Gloved operators turn this wheel to shut a chemical valve: clockwise, with up to 4 N m. Heights are from the bonnet's roof, just beneath.

- Drive nut: a hexagon, 17 mm across flats, from 5.5 to 17.5.
- Retainer, turning with the nut: two halves, which the wheel must keep shut in the nut's groove; fingers up to 42 mm across, with four square barbs 43.6 mm across from 15.3 to 17.8. They must catch and hold the wheel.
- Stop nut on the stem: a 14 mm hexagon from 18.5 to 27.5, rising 8 mm. It is metal and must stay covered.
- Indicator: an 11 mm sleeve coming up through the middle, with a 20 mm disc whose underside is at 40.1 and can drop 1 mm.

The room is 105 mm across. Two opposite panel screws, 43.7 mm from the axis, must be reached past the wheel with a 6 mm driver. Mark the closing direction and provide an anchor for seal wire. Expect acid fumes, and 5,000 a year.

Grip sets the size: at 90 mm across, 4 N m takes about 48 N on each of two opposite lobes, pressed 42 mm from the axis. Six lobes on a 79 mm drum suit a glove, and the gaps between them let the driver through once the wheel is turned to suit.

It is moulded in PVDF, hollow with a 2.8 mm wall. The hub has a 17.2 mm hexagonal socket, 12.5 mm deep. Round it a skirt closes over the retainer's fingers; its catch is a 3.5 mm groove, turned after moulding so that the skirt needs no windows.

A boss rises to 38.8 and covers the stop nut, with 0.5 mm left above it when the valve is open. The sleeve passes its lid with about 0.4 mm a side, and, with the wheel pressed down, the disc clears it by 0.3 mm at its lowest. Three raised chevrons point the way to close, and a loop on the crown takes the wire.

CAD program (CadQuery, mm):

```python
"""Handwheel. Z = 0 is its rim, 1 mm above the bonnet's roof; ROOF_Z, NUT_TOP, RETAINER_Z and WHEEL_Z are heights from the valve's base."""

from math import cos, radians, tan
import cadquery as cq

DRAFT, BORE_DRAFT = 1, 0.6
LEAN, BORE_LEAN = tan(radians(DRAFT)), tan(radians(BORE_DRAFT))
PLAY = 0.2  # across a fit between mouldings, so 0.1 a side
ROOF_Z = 89
NUT_TOP = 106.5
NUT_AF = 17
NUT_HEX_H = 12
END_PLAY = 0.3
RETAINER_R = 20.2
FINGER_LEAN = tan(radians(3))
BARB = 0.8
BARB_Z = 15
RETAINER_Z = ROOF_Z + END_PLAY
WHEEL_Z = 90
WHEEL_WALL = 2.8
DRUM_R, DRUM_H, DRUM_EDGE, CROWN_H = 39.5, 28.5, 7, 34
LOBES, LOBE_R, LOBE_IN, LOBE_W, LOBE_H, LOBE_KNEE, LOBE_EDGE, LOBE_BLEND = 6, 45, 32, 17, 33, 10, 2, 1
BOSS_R, BOSS_H = 10.5, 37.8
LOOP_AT, LOOP_TURN, LOOP_W, LOOP_T, LOOP_H, LOOP_BAR = 25.5, 150, 7.5, 4, 39, 2
ARROWS, ARROW_AT, ARROW_Z, ARROW_TILT, ARROW_TURN, ARROW_PITCH = 3, 18.5, 32.3, 8, -50, 42
SOCKET_R, STOP_ROOM_R, SKIRT_T, CATCH_W = 12.5, 8.3, 2, 3.5
HOOK_R, HOOK_Z = RETAINER_R + BARB_Z * FINGER_LEAN, RETAINER_Z + BARB_Z - 2 * PLAY - WHEEL_Z
CATCH_R = HOOK_R + BARB + PLAY / 2
SLEEVE_R = 5.5


def corner(x, y):
    return cq.selectors.NearestToPointSelector((x, y, 0))


def turned(body, angle):
    return body.rotate((0, 0, 0), (0, 0, 1), angle)


def joint(body, one, other):
    """The edges of a body along which the two shapes fused into it meet."""
    def shared(edge):
        middle = cq.Vertex.makeVertex(*edge.positionAt(0.5).toTuple())
        return all(shape.val().distance(middle) < 0.01 for shape in (one, other))
    return body.edges().filter(shared)


def lathe(*points):
    """A solid of revolution from a straight-sided half section in the XZ plane."""
    return cq.Workplane("XZ").polyline(points).close().revolve(360, (0, 0, 0), (0, 1, 0))


def wheel_form(inset):
    """The crowned drum with its six lobes, inset from the handwheel's skin."""
    drum, crown, out, top = DRUM_R - inset, CROWN_H - inset, LOBE_R - inset, LOBE_H - inset
    brow, knee, crest = (drum - DRUM_H * LEAN, DRUM_H - inset), (out - top * LEAN, top), (LOBE_IN + inset / 2, top)
    side = (
        cq.Sketch()
        .polygon([(crest[0] - 7, 0), (out, 0), knee, crest, (crest[0] - 7, top - 7), (crest[0] - 7, 0)])
        .vertices(corner(*knee)).fillet(LOBE_KNEE - inset)
        .reset()
        .vertices(corner(*crest)).fillet(4 - inset)
        .reset()
    )
    foot = LOBE_W / 2 - inset
    head = foot - CROWN_H * LEAN
    flanks = (
        cq.Workplane("YZ")
        .polyline([(-foot, 0), (foot, 0), (head, CROWN_H), (-head, CROWN_H)]).close()
        .extrude(2 * LOBE_R)
    )
    lobe = turned(cq.Workplane("XZ").placeSketch(side).revolve(60, (0, 0, 0), (0, 1, 0)), -30).intersect(flanks)
    lobe = (
        lobe.faces("<Y or >Y").edges()
        .filter(lambda e: e.Center().z > 1 and e.Center().x > crest[0] - 6)
        .fillet(LOBE_EDGE - inset / 2)
    )
    lobes = cq.Workplane(obj=cq.Compound.makeCompound([turned(lobe, i * 360 / LOBES).val() for i in range(LOBES)]))

    arc = cq.Edge.makeTangentArc(cq.Vector(BOSS_R / 2, crown), cq.Vector(1, -0.05), cq.Vector(*brow))
    rest = cq.Wire.makePolygon(
        [cq.Vector(*p) for p in (brow, (drum, 0), (0, 0), (0, crown), (BOSS_R / 2, crown))]
    )
    half = (
        cq.Sketch()
        .face(cq.Wire.assembleEdges([arc, *rest.Edges()]))
        .vertices(corner(*brow)).fillet(DRUM_EDGE - inset)
        .reset()
    )
    body = cq.Workplane("YZ").placeSketch(half).revolve(360, (0, 0, 0), (0, 1, 0))
    form = body.union(lobes)
    if not inset:
        form = joint(form, body, lobes).fillet(LOBE_BLEND)
    return form


def arch(width, bottom, top, depth):
    """The outline of the seal-wire loop, or of its eye, in its place on the handwheel."""
    form = cq.Workplane("XY", origin=(0, 0, bottom)).rect(width, depth).extrude(top - bottom, taper=4)
    crest = form.faces(">Z")
    form = crest.edges("|Y").fillet(0.5 * crest.edges("|X").val().Length())
    return turned(form.translate((LOOP_AT, 0, 0)), LOOP_TURN)


def loop_eye():
    """The loop's eye, and the window in the crown through which it is moulded."""
    return arch(LOOP_W - 2 * LOOP_BAR, DRUM_H - 1, LOOP_H - LOOP_BAR, LOOP_T + 1.2)


grooved = True

socket, ceiling, lid = NUT_TOP - NUT_HEX_H - WHEEL_Z, CROWN_H - WHEEL_WALL, BOSS_H - WHEEL_WALL
mouth, lean = HOOK_R + PLAY / 2 + HOOK_Z * BORE_LEAN, ceiling * BORE_LEAN
# The skirt shuts the retainer halves in, and their barbs catch in its groove
skirt = lathe((mouth + 0.5, 0), (mouth + SKIRT_T, 0), (mouth + SKIRT_T + lean, ceiling - 1), (mouth - lean, ceiling - 1), (mouth, 1))
arrow = (  # a chevron that points the way to close
    cq.Workplane("XY")
    .polyline([(0.5, -2), (2.8, 1.2), (1.5, 2.1), (0, 0), (-1.5, 2.1), (-2.8, 1.2), (-0.5, -2)]).close()
    .extrude(1.1, taper=20)
    .rotate((0, 0, 0), (0, 1, 0), ARROW_TILT)
    .translate((ARROW_AT, 0, ARROW_Z))
)

skin = wheel_form(0)
boss = lathe((0, ceiling), (BOSS_R + 0.2, ceiling), (BOSS_R, BOSS_H), (0, BOSS_H))
wheel = joint(skin.union(boss), skin, boss).fillet(1.2)
wheel = wheel.cut(wheel_form(WHEEL_WALL))

floor = cq.Workplane("XY", origin=(0, 0, socket))
wheel = wheel.union(floor.circle(SOCKET_R).extrude(ceiling - socket, taper=-BORE_DRAFT))  # hub
wheel = wheel.cut(floor.polygon(6, (NUT_AF + PLAY) / cos(radians(30))).extrude(NUT_HEX_H + 0.5, taper=BORE_DRAFT))
wheel = wheel.cut(
    lathe((0, socket), (STOP_ROOM_R + (lid - socket) * BORE_LEAN, socket), (STOP_ROOM_R, lid), (SLEEVE_R + 0.5, lid),
          (SLEEVE_R + 0.4, BOSS_H), (0, BOSS_H))
)
for i in range(ARROWS):
    wheel = wheel.union(turned(arrow, ARROW_TURN + i * ARROW_PITCH))
wheel = wheel.union(skirt).union(arch(LOOP_W, ceiling - 1, LOOP_H, LOOP_T + 0.5))
wheel = wheel.cut(loop_eye())
if grooved:
    wheel = wheel.cut(
        cq.Workplane("XY", origin=(0, 0, HOOK_Z)).circle(CATCH_R).circle(RETAINER_R).extrude(CATCH_W)
    )

result = wheel
```
